At each end of a robot's slide, an inductive switch must see a fixed target when the slide runs past its limit. This part is the target.

- Seat: a flat metal face with one M6 threaded hole, the datum. The wall behind is 6.35 or 8 mm thick.
- Switch: 8 mm across, 2 mm range, for steel. Its face passes 28.5 mm above the seat, over the hole's axis.
- At the software limit the switch's axis is still 10 mm short of the hole's axis. The target's edge must be under it after 2 mm more.
- A moving belt clamp can come within 10 mm of the hole's axis.
- The part must not need turning to any angle when fitted.
- Four per robot, 800 a year.

A round target needs no alignment, and bar turning makes it in one go. The edge must lie 10 − 2 = 8 mm from the hole's axis, so the diameter is 16 mm. That also leaves 2 mm to the belt clamp.

The height is 27.5 mm, which puts the face 1 mm under the switch, half its range. An M6 × 30 cap screw goes down the middle through a 6.6 mm hole. Its 6 mm head sits in a counterbore 11 mm wide and 6.2 mm deep. The switch therefore sees a nearly even steel face, and 8.7 mm of screw is left for the wall.

The material is C45, which the switch detects at its full range. It is blackened against rust. A 0.5 mm chamfer breaks the upper edge.

The model, in CadQuery:

```python
"""Switch dog."""

import cadquery as cq

DOG_D = 16
DOG_H = 27.5
DOG_SINK = 6.2
CLEAR = {3: 3.4, 4: 4.5, 5: 5.5, 6: 6.6, 8: 9, 10: 11, 12: 13.5, 20: 22}
COUNTERBORE = {4: 7.5, 5: 9.5, 6: 11, 8: 14}
LEAD_IN = 0.5

result = (
    cq.Workplane("XY")
    .circle(DOG_D / 2)
    .extrude(DOG_H)
    .faces(">Z")
    .chamfer(LEAD_IN)
    .faces(">Z")
    .workplane(centerOption="CenterOfBoundBox")
    .cboreHole(CLEAR[6], COUNTERBORE[6], DOG_SINK)
)
```
